- Right side of the housing of a driverless vehicle. Lengths are from the nose, heights from the floor.
- Outline, shared with the front and top panels: 155 to 1,222 mm high and 640 mm long. The front is upright to 440 mm, then follows a radius of 1,080 mm to a lean of 24°, up to a brow at 149 mm length and 1,003 mm height. From there the top rises rearward at 24°.
- The front, top and rear panels end 10.5 mm inside this cover's outer face.
- Tower posts lie 60 mm inside the outer face. Four bosses of 30 mm bridge the gap, at 190 mm length (400 and 820 mm high) and at 618 mm (400 and 1,150 mm high).
- An emergency stop button with an M22 barrel sits at 533 mm length and 945 mm height.
- People brush past it. 120 a year.

A flat sheet more than a metre high would flap, and show its cut edge all round. I make a shallow tray instead: its 10 mm rim stiffens the edge and ends half a millimetre short of the neighbouring panels.

At 120 a year an injection mould of this size is not repaid. Thermoforming needs only a simple mould, and ABS forms well, takes knocks and lets the ABS bosses be bonded to its back, so no screw shows outside.

The sheet is 4 mm. The rim has 3° of draft, to come off the mould, and the outer edge is rounded by 8 mm, so the sheet isn't drawn thin there and nobody catches a sleeve on it. In outline the brow is rounded by 20 mm and the other sharp corners by 10 mm.

After forming, the rim is trimmed and the button's 22.5 mm hole is cut.

CAD program (CadQuery, mm):

```python
"""Right cover, made as the mirror image of the left one. The origin is at the nose, on the floor, in the plane of the rim's edge.
x runs forward, so the brief's lengths are negative here; y runs up, and z outward."""

from math import radians, tan
import cadquery as cq

PANEL = 4
PANEL_HOLE = 22.5
GROOVE_TOP = 155
EDGE_R = 8
RIM_DRAFT = 3
WALL_X, WALL_TOP, SLOPE = 640, 1222, 24
NOSE_UPRIGHT, NOSE_R, NOSE_LEAN, BROW_R, RIDGE_R, RIM = 440, 1080, 24, 20, 10, 10
NOSE_KNEE = NOSE_UPRIGHT + NOSE_R * tan(radians(NOSE_LEAN / 2))
BROW_X = (WALL_TOP - NOSE_KNEE - WALL_X * tan(radians(SLOPE))) / (1 / tan(radians(NOSE_LEAN)) - tan(radians(SLOPE)))
BROW_Z = WALL_TOP - (WALL_X - BROW_X) * tan(radians(SLOPE))
SIDE_STOP = (533, 945)


def outline(corners, radii):
    """A polygon, rounded at its corners."""
    face = cq.Face.makeFromWires(cq.Wire.makePolygon([cq.Vector(*corner) for corner in corners], close=True))
    for corner, radius in zip(corners, radii):
        nearest = cq.selectors.NearestToPointSelector((*corner, 0))
        face = face.fillet2D(radius, cq.Workplane(obj=face).vertices(nearest).vals())
    return face.outerWire()


def side_body(wall=0):
    corners = [(WALL_X, GROOVE_TOP), (WALL_X, WALL_TOP), (BROW_X, BROW_Z), (0, NOSE_KNEE), (0, GROOVE_TOP)]
    profile = outline(corners, [RIDGE_R, RIDGE_R, BROW_R, NOSE_R, RIDGE_R])
    if wall:
        profile = profile.offset2D(-wall)[0]
    return (
        cq.Workplane("XY")
        .add(profile)
        .toPending()
        .extrude(RIM - wall, taper=RIM_DRAFT)
        .faces(">Z")
        .edges()
        .fillet(EDGE_R - wall)
    )


def make_left_cover():
    stop_hole = cq.Workplane("XY", origin=(*SIDE_STOP, RIM)).circle(PANEL_HOLE / 2).extrude(-PANEL)
    return side_body().cut(side_body(PANEL)).cut(stop_hole)


result = make_left_cover().mirror("YZ")
```
